- A side beam on the slewing deck of a toy excavator. It ties a row of four 20 mm blocks together.
- Datum: the row's outer side face, at half the blocks' height.
- Two eight-sided plugs stand out from that face, 60 mm apart. Each is 11.92 mm across flats and 7 mm long, and narrows by 0.6° a side. Ribs on two opposite corners make it 13.1 mm across there, 0.1 mm more than the corners of a 12 mm socket, and so hold it by friction. The bead at its foot is a 45° cone, 13.4 mm across at the face and 1 mm high.
- Tyres pass close under the blocks, so nothing may hang more than 10 mm below the datum.
- A child may lift the whole 310 g model by the two beams, about 1.5 N each.
- It is pushed on and pulled off by hand.
- Yearly need: 40,000.

A straight bar with a socket at each end joins the outer blocks and traps the two between. At 18 mm wide it stays 1 mm inside the blocks' lower edge. At 10 mm thick it takes the 7 mm plugs whole. The round ends bring its length to 78 mm.

The sockets run right through, so core and cavity meet in the middle of each, and no slide is needed. Each is two octagons 22.5° apart, which accept the plug in either of two settings. A countersink takes the bead, so the beam lies flat on the blocks.

The load is small, so filling the mould sets the walls. ABS at 1.4 mm, open at the back where the blocks hide it, makes a light box. Two 1 mm ribs at the third points stiffen its sides. The outer edges are rounded at 1 mm for the hand.

The part in CadQuery (millimetres):

```python
"""Deck beam."""

import cadquery as cq

DRAFT = 0.6
PORT = 12
INDEX = 22.5
MOUTH = 13.5  # the socket's countersink
BLOCK = 20
LINK_RIB = 1
BOSS_D = 16
DECK_BEAM = 3 * BLOCK
DECK_BEAM_WIDTH = 18
DECK_BEAM_THICK = 10
DECK_BEAM_EDGE = 1
DECK_BEAM_WALL = 1.4


def socket(depth):
    """The room of the kit's socket: its mouth at z = 0, its floor below."""
    room = (
        cq.Workplane("XZ")
        .polyline([(0, 0), (MOUTH / 2, 0), (MOUTH / 2 - 0.8, 0.8), (0, 0.8)])
        .close()
        .revolve(360, (0, 0, 0), (0, 1, 0))
    )
    for turn in (0, INDEX):
        room = room.union(
            cq.Workplane("XY")
            .transformed(rotate=(0, 0, turn))
            .polygon(8, PORT, circumscribed=True)
            .extrude(depth, taper=DRAFT)
        )
    return room.mirror("XY")


def make_deck_beam():
    """Its back, at z = 0, lies on the blocks; a socket runs through each end."""
    ends = [(0, 0), (DECK_BEAM, 0)]
    hollow = (
        cq.Sketch()
        .push([(DECK_BEAM / 2, 0)])
        .rect(DECK_BEAM, DECK_BEAM_WIDTH - 2 * DECK_BEAM_WALL)
        .reset()
        .push(ends)
        .circle(BOSS_D / 2 + 0.3, mode="s")
        .reset()
        .push([(DECK_BEAM * k / 3, 0) for k in (1, 2)])
        .rect(LINK_RIB, DECK_BEAM_WIDTH, mode="s")
        .reset()
        .clean()
    )
    beam = (
        cq.Workplane("XY")
        .center(DECK_BEAM / 2, 0)
        .slot2D(DECK_BEAM + DECK_BEAM_WIDTH, DECK_BEAM_WIDTH)
        .extrude(DECK_BEAM_THICK, taper=DRAFT)
        .faces(">Z")
        .edges()
        .fillet(DECK_BEAM_EDGE)
    )
    beam = beam.cut(
        cq.Workplane("XY")
        .placeSketch(hollow)
        .extrude(DECK_BEAM_THICK - DECK_BEAM_WALL, taper=DRAFT)
    )
    upper = socket(DECK_BEAM_THICK / 2)
    lower = upper.rotate((0, 0, 0), (1, 0, 0), 180)
    for x, y in ends:
        beam = beam.cut(upper.translate((x, y, DECK_BEAM_THICK)))
        beam = beam.cut(lower.translate((x, y, 0)))
    return beam


result = make_deck_beam()
```
